- Keeps water off a push switch under a pool robot, and lets a thumb work it.
- Datum: ceiling of the well that holds the switch; sizes in mm, measured downward.
- Well: 23.4 across, 8 deep. Nothing may stand out of its mouth.
- Switch bezel: 18 across, 1.5 thick. It seats on a ring 14.4 across, so a gap of 1.2 is left between bezel and ceiling outside the ring.
- Button: 8 across, ends at 6.1, stroke 2, force 10 N.
- Pressure: 0.03 MPa at 3 m must not press the button.
- Chlorinated water, 10 to 35 °C, for years.
- 50,000 a year.

The gap behind the bezel is the place to seal, because the switch's own nut then does the clamping. The boot wraps the bezel, and an inward lip 1.5 mm thick fills the 1.2 mm gap. That squeezes it by a fifth, and the seat ring stops anyone overtightening it.

Silicone stays soft in pool water and stretches enough for the lip, with its 14.6 mm hole, to be stripped off the mould's core and pulled over the 18 mm bezel.

Wall and face are 1.4 mm thick, so a thumb feels the click. The face just touches the button and ends at 7.5 mm, half a millimetre inside the well. Even if all the pressure on the 18.2 mm bore reached the button, it would be 0.03 x 260 = 7.8 N, less than the 10 N that works it. A bevel round the face gives it room to flex.

The model, in FreeCAD:

```python
"""Switch boot. It wraps the switch's bezel, which squeezes its lip against the well's ceiling, outside the bezel's seat.
The ceiling is at z = 20 and z points up, so the face's depth of 7.5 is z = 12.5 here."""

import FreeCAD as App
import Part
from FreeCAD import Vector

PLAY = 0.2
POD_WELL_Z = 20.0
BEZEL_SEAT_D = 14.4
BOOT_D, BOOT_T, BOOT_LIP, BOOT_Z = 21.0, 1.4, 1.5, 12.5

r, lip, hole = BOOT_D / 2, POD_WELL_Z - BOOT_LIP, (BEZEL_SEAT_D + PLAY) / 2
points = [(0, BOOT_Z), (r - 3.4, BOOT_Z), (r, BOOT_Z + 3.4), (r, POD_WELL_Z), (hole, POD_WELL_Z), (hole, lip),
          (r - BOOT_T, lip), (r - BOOT_T, BOOT_Z + 4), (r - 4, BOOT_Z + BOOT_T), (0, BOOT_Z + BOOT_T), (0, BOOT_Z)]
profile = Part.Face(Part.makePolygon([Vector(x, 0, z) for x, z in points]))
part = profile.revolve(Vector(0, 0, 0), Vector(0, 0, 1), 360)

result = part
Part.show(result)
```
